- Closes one side of a robot's shoulder, where cables roll round the joint. IP67, knocks and coolant.
- Datum: the joint axis, and the plane 1 mm outside the shoulder's face. A soft gasket fills that 1 mm.
- The shoulder's outline is two arcs, R114 about (0, 0) and R73 about (68, −113), joined by tangents.
- Two M4 threads at (0, ±60), in a face flush with the datum plane. They lie inside the gasket, so a nylon washer seals under each screw's head.
- Inside, hoses sweep to R107 between 11.5 and 23.5 mm from the plane. Flat cables sweep to R101, up to 31.5 mm. A drum on the axis reaches 36.2 mm with its cable tie. Hoses and cables cross from the wall to the drum in a U, which stays on the −x side and at least 9 mm from the axes of the two threads.
- At most 55 mm high.
- Users clamp their own lines outside, at three places, with pairs of M4 screws 32 mm apart.
- 600 a year; no permanent metal moulds.

A deep, curved shell that must take knocks, at 600 a year and without a metal mould, is a sand casting. It is A356 with a 4 mm wall, faced, drilled and painted.

The rim follows the shoulder's outline. The sides lean in only slightly, so the inner wall keeps about 1.5 mm from the hoses. The crown is 43 mm high and leaves nearly 3 mm over the drum's tie.

Two bosses run from the crown down to the datum plane, so rim and feet are faced in one cut and the screws do not bend the roof. The bosses are about 13 mm thick beside the hoses, and clear their U by over 2 mm. The screws' heads sit in counterbores 10 mm deep, out of harm's way.

Three pads stand 2 mm proud, each with two M4 threads. A 4 mm roof is too thin for 6 mm of thread, so short bosses back them inside. These end 34.5 mm from the plane, 3 mm above the flat cables. Over the pads the cover is 45 mm high.

The part in CadQuery (millimetres):

```python
"""Shoulder cover near."""

import math
import cadquery as cq


def polar(radius, angle, centre=(0, 0)):
    return centre[0] + radius * math.cos(math.radians(angle)), centre[1] + radius * math.sin(math.radians(angle))


DRAFT = 0.021  # 1.2 degrees
STOCK = 3  # on machined faces of castings
SEAM = 1
PITCH, CLEAR, COUNTERBORE = 0.7, 4.5, 7.8  # M4
SHOULDER_CHEEK = [(0, 0, 118), (68, -113, 77)]
CHEEK_TAPER = 4  # a cheek's outline shrinks so much from the middle to its cover
SHOULDER_FACE = 126
SHOULDER_COVER = 170  # crown
J2_COVER = [(0, 60), (0, -60)]
J2_COVER_FOOT = 127  # where the cover's bosses bear
COVER_GRIP, COVER_WALL = 33, 4
SHOULDER_PADS = [(-72, 0, 90), (72, 0, 90), (58, -120, 0)]  # x, y, angle: two M4 for the user's lines in each
PAD_PITCH, PAD_HIGH, PAD_THREAD = 32, 2, 4
COVER_MARK, COVER_MARK_D = (57, 36), 3

RIM = SHOULDER_FACE + SEAM
HEIGHT = SHOULDER_COVER - RIM
FOOT = J2_COVER_FOOT - RIM
TOP = HEIGHT + PAD_HIGH


def outline(circles, z, inset=0):
    """The closed line that runs anticlockwise round circles (x, y, r)."""
    rounds = [(cq.Vector(x, y, z), r - inset) for x, y, r in circles]
    runs = []
    for (a, ra), (b, rb) in zip(rounds, rounds[1:] + rounds[:1]):
        way = b - a
        angle = math.degrees(math.atan2(way.y, way.x) - math.acos((ra - rb) / way.Length))
        out = cq.Vector(*polar(1, angle))
        runs.append((a + out * ra, b + out * rb))
    edges = []
    for (p, q), (s, _) in zip(runs, runs[1:] + runs[:1]):
        edges += [cq.Edge.makeLine(p, q), cq.Edge.makeTangentArc(q, q - p, s)]
    return cq.Wire.assembleEdges(edges)


def pillow(circles, levels):
    """A drafted body over an outline, through levels (z, inset, edge radius)."""
    body = cq.Workplane(obj=cq.Solid.makeLoft([outline(circles, z, inset) for z, inset, _ in levels], True))
    for z, _, radius in levels:
        if radius:
            body = body.edges().filter(lambda e: abs(e.Center().z - z) < 1e-3).fillet(radius)
    return body


def bosses(diameter, z0, z1, points):
    """Round bosses that narrow from z0 down to z1."""
    high = z0 - z1
    cone = cq.Solid.makeCone(diameter / 2, diameter / 2 + high * DRAFT, high)
    return cq.Workplane("XY", origin=(0, 0, z1)).pushPoints(points).eachpoint(lambda at: cone.moved(at), True)


def teardrop_shell(wall=0):
    rim = CHEEK_TAPER + wall
    return pillow(
        SHOULDER_CHEEK,
        [
            (-STOCK, rim - 0.1, 0),
            (HEIGHT - 4 - wall, rim + 2, 14 - wall),
            (HEIGHT - wall, CHEEK_TAPER + 38, 20),
        ],
    )


pad_holes = [polar(way * PAD_PITCH / 2, angle, (x, y)) for x, y, angle in SHOULDER_PADS for way in (1, -1)]

# A crowned body with its pads
cover = teardrop_shell()
for x, y, angle in SHOULDER_PADS:
    ends = [(*polar(way * PAD_PITCH / 2, angle, (x, y)), 7.5) for way in (1, -1)]
    cover = cover.union(pillow(ends, [(HEIGHT - 6, 0, 0), (TOP, 1, 1)]))
cover = cover.intersect(cq.Workplane("XY").box(900, 900, 900, centered=(True, True, False)))

# The room in the cover, which leaves bosses for its screws
core = (
    teardrop_shell(COVER_WALL)
    .cut(bosses(12, HEIGHT, FOOT - STOCK, J2_COVER))
    .cut(bosses(10, HEIGHT, HEIGHT - 8.5, pad_holes))
)
cover = cover.cut(core)

cover = (
    cover.copyWorkplane(cq.Workplane("XY", origin=(0, 0, TOP)))
    .pushPoints(J2_COVER)
    .cboreHole(CLEAR, COUNTERBORE, TOP - FOOT - COVER_GRIP)
)

# Blind threads: the tap drill goes three pitches deeper and leaves its point
depth = 6
drill, end = round(PAD_THREAD - PITCH + 0.01, 1) / 2, depth + 3 * PITCH
thread = (
    cq.Workplane("XZ")
    .polyline([
        (0, 0),
        (PAD_THREAD / 2, 0),
        (PAD_THREAD / 2, -depth),
        (drill, -depth),
        (drill, -end),
        (0, -end - 0.6 * drill),
    ])
    .close()
    .revolve(360, (0, 0, 0), (0, 1, 0))
    .val()
)
cover = cover.cut(
    cq.Workplane("XY", origin=(0, 0, TOP)).pushPoints(pad_holes).eachpoint(lambda at: thread.moved(at), True)
)

result = (
    cover.copyWorkplane(cq.Workplane("XY", origin=(0, 0, HEIGHT)))
    .pushPoints([COVER_MARK])
    .hole(COVER_MARK_D, COVER_WALL / 2)
)
```
